A small brushed motor drives a face gear at right angles, and this pinion sits on the motor's shaft. Distances are in mm from the motor's front face.

- Shaft: 2.0 across, knurled near its tip, which is at 5.6.
- The motor's front boss ends at 2.3.
- Face gear: acetal, 24 teeth, module 0.5, 20°, with its axis at 9.8. Its teeth bear between radii 5.7 and 6.6. Their tips stand 1.7 from the motor's axis and their roots 2.75. Backlash is already cut into them.
- Reduction 3:1, at 9,600 rpm; 3 mN m at stall, both ways.
- It must hold without glue. Quantity: 200,000 a year.

Three to one against 24 teeth means 8. At module 0.5 that is a tiny gear: its root radius is 1.55 mm round a 2 mm shaft, which leaves a ring less than 0.6 mm thick. Nylon PA6 stretches over the knurl without splitting, and it runs on acetal without like rubbing on like.

The bore is 1.96 mm, a 0.04 mm press, with a small lead-in at one end to start it. The tooth load is only 3 / 2 = 1.5 N.

The teeth are shifted outward by 0.35 of the module, which thickens their roots. They reach a radius of 2.6 mm, 0.15 mm short of the face gear's roots. They are moulded at full thickness, because the mate gives the backlash.

With its end flush with the shaft's tip, the 2.9 mm length runs from 2.7 to 5.6. It clears the motor's boss by 0.4 mm and overlaps the face gear's teeth at both ends, so its exact place along the shaft doesn't matter.

CAD program (CadQuery, mm):

```python
"""Motor pinion. Its axis is z; z = 0 is the end toward the motor, 2.7 from the motor's front face, and has the bore's lead-in."""

from math import acos, cos, degrees, pi, radians, sin, tan
import cadquery as cq

BORE_LEAD = 0.15
MODULE, PRESSURE_ANGLE = 0.5, 20
MOTOR_TEETH = 8
SHIFT = 0.35  # pinions are shifted out; this one has no backlash, as its face gear gives it
ADDENDUM = 0.85  # in modules
PINION_ROOT_RISE = 0.15  # the gaps between the teeth have round bottoms
NYLON_GRIP = 0.04  # of a gear on its knurl
MOTOR_SHAFT_D = 2.0
PINION_L = 2.9


def polar(radius, angle):
    return radius * cos(radians(angle)), radius * sin(radians(angle))


def seat(d, mouth, floor, lead):
    """A plain bore on z with a lead-in at its mouth."""
    way = 1 if floor > mouth else -1
    return (
        cq.Workplane("XZ")
        .polyline([(0, mouth), (d / 2 + lead, mouth), (d / 2, mouth + way * lead), (d / 2, floor), (0, floor)])
        .close()
        .revolve(360, (0, 0, 0), (0, 1, 0))
    )


def involute_teeth(teeth, shift, addendum):
    """A spur gear's outline, with a tooth on +x."""
    alpha = radians(PRESSURE_ANGLE)
    pitch_r = MODULE * teeth / 2
    base_r, root_r, tip_r = pitch_r * cos(alpha), pitch_r + MODULE * (shift - 1.25), pitch_r + MODULE * (shift + addendum)
    foot_r = root_r + PINION_ROOT_RISE
    half_at_base = MODULE * (pi / 2 + 2 * shift * tan(alpha)) / (2 * pitch_r) + tan(alpha) - alpha
    flank = []
    for step in range(5):
        r = base_r + (tip_r - base_r) * (step / 4) ** 1.5
        roll = acos(base_r / r)
        flank.append((r, degrees(half_at_base - tan(roll) + roll)))
    foot = flank[0][1]

    outline = cq.Workplane("XY").moveTo(*polar(foot_r, -foot))
    for tooth in range(teeth):
        middle, following = 360 * tooth / teeth, 360 * (tooth + 1) / teeth
        rising = [polar(r, middle - half) for r, half in flank]
        falling = [polar(r, middle + half) for r, half in reversed(flank)]
        outline = (
            outline.lineTo(*rising[0])
            .spline(rising[1:], includeCurrent=True)
            .threePointArc(polar(tip_r, middle), falling[0])
            .spline(falling[1:], includeCurrent=True)
            .lineTo(*polar(foot_r, middle + foot))
            .threePointArc(polar(root_r, (middle + following) / 2), polar(foot_r, following - foot))
        )
    return outline.close()


result = (
    involute_teeth(MOTOR_TEETH, SHIFT, ADDENDUM)
    .extrude(PINION_L)
    .cut(seat(MOTOR_SHAFT_D - NYLON_GRIP, 0, PINION_L, BORE_LEAD))
)
```
